- Fixed half of the buffer that ends the base rotation of a robot arm. In a crash it takes 290 N m, either way.
- Datum: the rotation axis at the gear's flange face, z up.
- Gear: a 74 mm body stands up through the flange. Twelve M3 screws on an 84 mm circle from 0°, every 30°. Those at 0° and 180° are already in, heads 5.5 mm across and 3 mm high; the other ten come later.
- Base: a 96.5 mm bore round the flange, 4 mm high, with five round-ended ways 5 mm wide, centred at radius 48, from 105° every 72°.
- Striker: floats from z 5 up. Its three arc pockets, 8 mm wide and 9 mm deep on an 85.5 mm circle, are centred at 42°, 168° and 285°. Elastic pads leave 12° free in the middle of each.
- 200 a year.

The pads need something firm to push on in each pocket, and the gear's small screws should not have to take the blow alone. So the block is a ring with three jaws above and five keys at its rim, which carry the torque straight into the base.

Each jaw is 12° wide, 7.5 mm across and 8 mm high, so it fits the pocket with room above. It takes 290 / 3 / 0.0428 = 2.3 kN. At about 4.3 mm above its root that bends it with some 100 MPa, a fifth of what 7075-T6 bears.

The ring is 5 mm thick. Ten counterbores sink the screw heads flush, so the striker can slide over them, and two 6 mm holes clear the heads already there. The 74.5 mm bore passes the gear's body.

It is turned with a full rim and flange, which the mill then cuts down to jaws and keys. Rounded roots keep the jaws from cracking.

The model, in FreeCAD:

```python
"""Stop block."""

import math

import FreeCAD as App
import Part
from FreeCAD import Vector


class TURRET_STOP:
    angle = 105
    bore = 74.5
    inner = 78
    root = 0.5


class STOP_BLOCK:
    od = 93
    t = 5
    grip = 2
    jaws = (63, 180, 297)  # degrees from the striker's lug, which stands at 105 degrees; the striker fits one way only
    jaw = 12
    jaw_high = 8
    keys = 5
    key = 5
    key_circle = 96
    key_t = 4


LEAD = 0.5
CLEAR = {3: 3.4}
COUNTERBORE = {3: 6}


class S20:
    circle = 84


UNIT_SCREWS = 12


def polar(r, angle, z=0):
    return Vector(r * math.cos(math.radians(angle)), r * math.sin(math.radians(angle)), z)


def circle(d, n, start=0):
    return [polar(d / 2, start + 360 * k / n) for k in range(n)]


def keepers(spots):
    """The two opposite screws of a circle that hold a cartridge together on the bench."""
    return spots[::len(spots) // 2]


def others(spots):
    return [p for p in spots if p not in keepers(spots)]


def turned(*points):
    """A round piece from its half section through (diameter, z)."""
    section = [Vector(d / 2, 0, z) for d, z in points]
    face = Part.Face(Part.makePolygon(section + section[:1]))
    return face.revolve(Vector(0, 0, 0), Vector(0, 0, 1), 360)


def drilled(spots, d, bottom, top):
    return [Part.makeCylinder(d / 2, top - bottom, Vector(p.x, p.y, bottom)) for p in spots]


def rim_gaps(bore_d, angles, tooth, floor, depth):
    """What is milled out of a rim to leave teeth at the angles, so many degrees wide, with flanks that point at the axis.

    The teeth keep a radius at their roots."""
    gaps = []
    inner, outer = bore_d / 2, bore_d / 2 + 16
    for a, b in zip(angles, [*angles[1:], angles[0] + 360]):
        start, middle, end = a + tooth / 2, (a + b) / 2, b - tooth / 2
        wire = Part.Wire([
            Part.LineSegment(polar(inner, start, floor), polar(outer, start, floor)).toShape(),
            Part.Arc(polar(outer, start, floor), polar(outer, middle, floor), polar(outer, end, floor)).toShape(),
            Part.LineSegment(polar(outer, end, floor), polar(inner, end, floor)).toShape(),
            Part.Arc(polar(inner, end, floor), polar(inner, middle, floor), polar(inner, start, floor)).toShape(),
        ])
        room = Part.Face(wire).extrude(Vector(0, 0, depth))
        roots = [e for e in room.Edges if isinstance(e.Curve, Part.Line) and abs(e.CenterOfMass.z - floor) < 0.01]
        gaps.append(room.makeFillet(TURRET_STOP.root, roots))
    return gaps


KEY_ANGLES = [TURRET_STOP.angle + 360 * k / STOP_BLOCK.keys for k in range(STOP_BLOCK.keys)]
JAW_ANGLES = [TURRET_STOP.angle + angle for angle in STOP_BLOCK.jaws]
JAW_TOP = STOP_BLOCK.t + STOP_BLOCK.jaw_high


def block_outline():
    """The disc with its round-ended keys, filleted where they leave the rim."""
    b = STOP_BLOCK
    r, half, fillet = b.od / 2, (b.key - 0.1) / 2, 1.6
    tip = b.key_circle / 2

    # one side of a key that points along x
    cy = half + fillet
    cx = math.sqrt((r + fillet) ** 2 - cy ** 2)
    rim = (cx * r / (r + fillet), cy * r / (r + fillet))
    turn = (math.pi + math.atan2(cy, cx) + 1.5 * math.pi) / 2
    mid = (cx + fillet * math.cos(turn), cy + fillet * math.sin(turn))

    edges = []
    for angle in KEY_ANGLES:
        def at(x, y, more=0):
            return App.Rotation(Vector(0, 0, 1), angle + more).multVec(Vector(x, y, 0))

        step = 360 / b.keys
        edges += [
            Part.Arc(at(rim[0], -rim[1]), at(mid[0], -mid[1]), at(cx, -half)).toShape(),
            Part.LineSegment(at(cx, -half), at(tip, -half)).toShape(),
            Part.Arc(at(tip, -half), at(tip + half, 0), at(tip, half)).toShape(),
            Part.LineSegment(at(tip, half), at(cx, half)).toShape(),
            Part.Arc(at(cx, half), at(*mid), at(*rim)).toShape(),
            Part.Arc(at(*rim), at(r, 0, step / 2), at(rim[0], -rim[1], step)).toShape(),
        ]
    return Part.Face(Part.Wire(edges))


def block_gaps():
    return rim_gaps(TURRET_STOP.inner - 8, JAW_ANGLES, STOP_BLOCK.jaw, STOP_BLOCK.t, STOP_BLOCK.jaw_high + 1)


keyed = block_outline().extrude(Vector(0, 0, STOP_BLOCK.key_t))
drum = turned((0, STOP_BLOCK.key_t), (STOP_BLOCK.od, STOP_BLOCK.key_t), (STOP_BLOCK.od, JAW_TOP - LEAD),
              (STOP_BLOCK.od - 2 * LEAD, JAW_TOP), (0, JAW_TOP))
block = keyed.fuse(drum).removeSplitter()

bore = turned((0, -1), (TURRET_STOP.bore + 2 * (LEAD + 1), -1), (TURRET_STOP.bore, LEAD), (TURRET_STOP.bore, STOP_BLOCK.t),
              (TURRET_STOP.inner, STOP_BLOCK.t), (TURRET_STOP.inner, JAW_TOP - LEAD),
              (TURRET_STOP.inner + 2 * (LEAD + 1), JAW_TOP + 1), (0, JAW_TOP + 1))
block = block.cut(bore)

for gap in block_gaps():
    block = block.cut(gap)

screws = circle(S20.circle, UNIT_SCREWS)
holes = drilled(others(screws), CLEAR[3], -1, STOP_BLOCK.t)
heads = drilled(others(screws), COUNTERBORE[3], STOP_BLOCK.grip, STOP_BLOCK.t + 1)
passages = drilled(keepers(screws), COUNTERBORE[3], -1, STOP_BLOCK.t + 1)
for tool in holes + heads + passages:
    block = block.cut(tool)

result = block.removeSplitter()
Part.show(result)
```
